- Fills the underside of a cast carrying handle, where the fingers close. The machine weighs 20 kg, so the hand lifts with 200 N.
- Datum: the handle's top face at its root; x along the handle, depths downwards, in mm.
- The cast bar is 28 wide, from x 16 to 102, with its underside at depth 8 in the middle; a draft of 2° lifts it to 7.5 at the flanks.
- Under it hangs a web 5 thick, x 14 to 90, down to depth 23.
- Bosses of 10 diameter cross the web at x 33 and 78, depth 17. They end 10.7 either side of the middle and have M4 threads at both ends.
- The housing's wall closes the root at x 16, down to depth 29.5.
- Oily gloves, outdoor cold, knocks.
- One per machine, 2,000 a year.

A hand needs a full, round grip, but the casting offers a thin bar and a web. So the insert is a trough that goes on from below and wraps the web. Its rim stops 0.2 mm under the middle of the bar, and 0.6 to 0.7 mm under the drafted flanks. The screws have only 0.15 mm of play in their holes, so the gap stays open and the four of them carry the lifting force into the bosses. That is 50 N each, or about 3 MPa on the countersunk seats, and PA6 bears over ten times as much.

It is injection moulded in PA6, which stands oil and knocks. The walls are 3 mm, so that they cool evenly and still take a countersunk M4 head. Inside, the trough clears the bosses by about 0.15 mm a side, so the four screws pull the walls onto them with hardly any bending.

The outer lower edges are rounded 8 mm for the palm. Eight finger grooves, 9 mm apart and 0.8 mm deep, give hold in oily gloves and leave 2.2 mm of floor. A border 0.5 mm proud runs along the upper edges.

The part in OpenSCAD (millimetres):

```openscad
/* Handle insert. */

$fn = 96;

SIDES = [-1, 1];
DRAFT = 1;

HANDLE_W = 28;
HANDLE_L = 102;
HANDLE_H = 29.5;
HANDLE_BAR = 8;
INSERT_FROM = 16;
INSERT_SCREWS = [33, 78];
INSERT_DROP = 17;
INSERT_WALL = 3;

half = HANDLE_W / 2;
top = -HANDLE_BAR - 0.2;
eps = 0.01;

// a sphere with vertices at its poles and on its equator
module ball(r) {
    rotate_extrude()
        intersection() {
            circle(r);
            translate([0, -r]) square([r, 2 * r]);
        }
}

// a box that hangs from z = 0 and narrows downwards by the draft
module drafted_box(size, depth) {
    inset = 2 * depth * tan(DRAFT);
    mirror([0, 0, 1])
        linear_extrude(depth, scale = [1 - inset / size[0], 1 - inset / size[1]])
            square(size, center = true);
}

// The insert's outer shape, so far inside its skin; rise extends it upwards.
module insert_room(wall, rise = 0) {
    r = 8 - wall;
    x0 = INSERT_FROM - 9 + r;
    x1 = HANDLE_L + 1 - wall - r;
    y = half - wall - r;
    drop = HANDLE_H - HANDLE_BAR - wall - r;
    draft = drop * tan(DRAFT);

    translate([0, 0, top])
        hull()
            for (s = SIDES) {
                for (x = [x0, x1])
                    translate([x, s * y, -eps]) cylinder(r = r, h = eps + rise);
                for (x = [x0, x1 - draft])
                    translate([x, s * (y - draft), -drop]) ball(r);
            }
}

// a raised border
module borders() {
    for (b = [
        [INSERT_FROM - 9, HANDLE_L - 7, 1, 3.5],
        [INSERT_FROM - 9, INSERT_FROM + 4.5, 1.5, 13]
    ]) {
        x0 = b[0];
        x1 = b[1];
        inset = b[2];
        depth = b[3];
        for (s = SIDES)
            translate([(x0 + x1) / 2, s * (half + (0.5 - inset) / 2), top])
                drafted_box([x1 - x0, inset + 0.5], depth);
    }
}

module end_cut() {
    rotate([90, 0, 0])
        linear_extrude(40, center = true)
            polygon([
                [0, 0],
                [INSERT_FROM + 7, 0],
                [INSERT_FROM + 5, -HANDLE_BAR],
                [INSERT_FROM + 0.3, -HANDLE_BAR - 4.5],
                [INSERT_FROM + 0.3, -40],
                [0, -40]
            ]);
}

// finger grooves
module grooves() {
    for (k = [1:8])
        translate([INSERT_FROM + 9 * k, 0, -HANDLE_H - 1.9])
            rotate([90, 0, 0])
                cylinder(d = 5, h = 40, center = true);
}

// countersunk screw holes, from both sides
module screw_holes() {
    for (s = SIDES, u = INSERT_SCREWS)
        translate([u, s * half, -INSERT_DROP])
            rotate([s * 90, 0, 0]) {
                cylinder(d = 4.3, h = 6);
                cylinder(d1 = 9.4, d2 = 0, h = 9.4 / 2);
            }
}

difference() {
    union() {
        difference() {
            insert_room(0);
            insert_room(INSERT_WALL, rise = 1);
        }
        borders();
    }
    end_cut();
    grooves();
    screw_holes();
}
```
